- Foot of a small desktop servo arm. It's screwed to a bench board, carries the turning servo's holder on top and houses the leads.
- Datum: mid-length, on the line of the holder's screws; y runs along the part, z up from the bench.
- Bench: four M3 screws from below at (±7, ±34), with nuts inside that a spanner must reach.
- Holder: lies flat on top over x -10.7 to 14.8 and y -10.8 to 31.2; two M3 screws at (0, ±7), nuts below.
- Top, bottom and one long side also offer the range's hole group (8 mm centre hole, four M3 clearance holes on a 14 mm circle).
- Three-way lead sockets, 14 x 8 x 3 mm, lie inside; leads enter at the ends.
- Worst load: 0.55 N m of overturning in any direction and 6.1 N down.
- Bench patch 100 x 50 mm; indoors, handled daily.
- 20,000 a year.

The part needs two parallel faces, one on the bench and one under the holder, with room for nuts and leads between. A C section gives both, and its open side and ends admit spanner and leads.

It's stamped from 2 mm 5052-H32 and both flanges fold up in one stroke, 90 x 42 x 29.4 mm overall. The inside radius is 2 mm, one thickness.

The upper flange is a cantilever from the web. Taking the holder's 42 mm alone as working width, (550 + 6.1 x 28.5) N mm / (42 x 2² / 6) mm³ gives 26 MPa at the web. Across the row of holes under the holder 23.2 mm is left, and 550 / (23.2 x 2² / 6) gives 36 MPa. Both are well below yield.

Three hole groups a face stand 34 mm apart, so the end groups take the bench screws and the middle one the holder. On the web they sit at mid-height, where the outer holes stay 2.1 mm clear of the bends. The open corners are rounded to 5 mm for the hands.

The model, in FreeCAD:

```python
"""Base channel. Lies along y on one flange; the origin is under the middle hole group."""

import FreeCAD as App
import Part
from FreeCAD import Vector

SHEET = 2
BEND_R = 2  # one thickness inside, the least for 5052-H32
BEND_OUT = BEND_R + SHEET
CENTRE_D = 8  # hole group of the 25T disc horn: centre hole and four M3 on a 14 circle
HOLE_D = 3.2
HOLE_CIRCLE = 7
CROSS = [(HOLE_CIRCLE, 0), (0, HOLE_CIRCLE), (-HOLE_CIRCLE, 0), (0, -HOLE_CIRCLE)]
CHANNEL_L, CHANNEL_W = 90, 42
CHANNEL_H = 29.4
CHANNEL_CORNER_R = 5
CHANNEL_EDGE = 12.5  # open edge to the row of hole groups
CHANNEL_WEB = CHANNEL_W - CHANNEL_EDGE
CHANNEL_PITCH = 34
CHANNEL_GROUPS = (-CHANNEL_PITCH, 0, CHANNEL_PITCH)
CHANNEL_EXTRA = [(-HOLE_CIRCLE, y) for y in (-13.5, 13.5)]


def group_holes(x=0, y=0):
    """The five holes of a horn's hole group, as (x, y, diameter)."""
    return [(x, y, CENTRE_D), *((x + u, y + v, HOLE_D) for u, v in CROSS)]


def bend_block(x, z_low, z_high, radius):
    """A block from the open edge to x, with its two long edges at x rounded."""
    block = Part.makeBox(x + CHANNEL_EDGE, CHANNEL_L, z_high - z_low,
                         Vector(-CHANNEL_EDGE, -CHANNEL_L / 2, z_low))
    bends = [e for e in block.Edges
             if abs(e.CenterOfMass.x - x) < 1e-4 and abs(e.Length - CHANNEL_L) < 1e-4]
    return block.makeFillet(radius, bends)


CHANNEL_FLANGE_HOLES = [h for y in CHANNEL_GROUPS for h in group_holes(0, y)] + [(x, y, HOLE_D) for x, y in CHANNEL_EXTRA]
CHANNEL_WEB_HOLES = [h for y in CHANNEL_GROUPS for h in group_holes(y, CHANNEL_H / 2)]

edge, web, top = -CHANNEL_EDGE, CHANNEL_WEB, CHANNEL_H
channel = bend_block(web, 0, top, BEND_OUT).cut(bend_block(web - SHEET, SHEET, top - SHEET, BEND_R))

# outer corners of both flanges
corners = [e for e in channel.Edges
           if abs(e.CenterOfMass.x - edge) < 1e-4 and abs(e.Length - SHEET) < 1e-4]
channel = channel.makeFillet(CHANNEL_CORNER_R, corners)

flange_holes = [Part.makeCylinder(d / 2, top, Vector(x, y, 0)) for x, y, d in CHANNEL_FLANGE_HOLES]
web_holes = [Part.makeCylinder(d / 2, SHEET, Vector(web, y, z), Vector(-1, 0, 0)) for y, z, d in CHANNEL_WEB_HOLES]
channel = channel.cut(flange_holes + web_holes)

result = channel
Part.show(result)
```
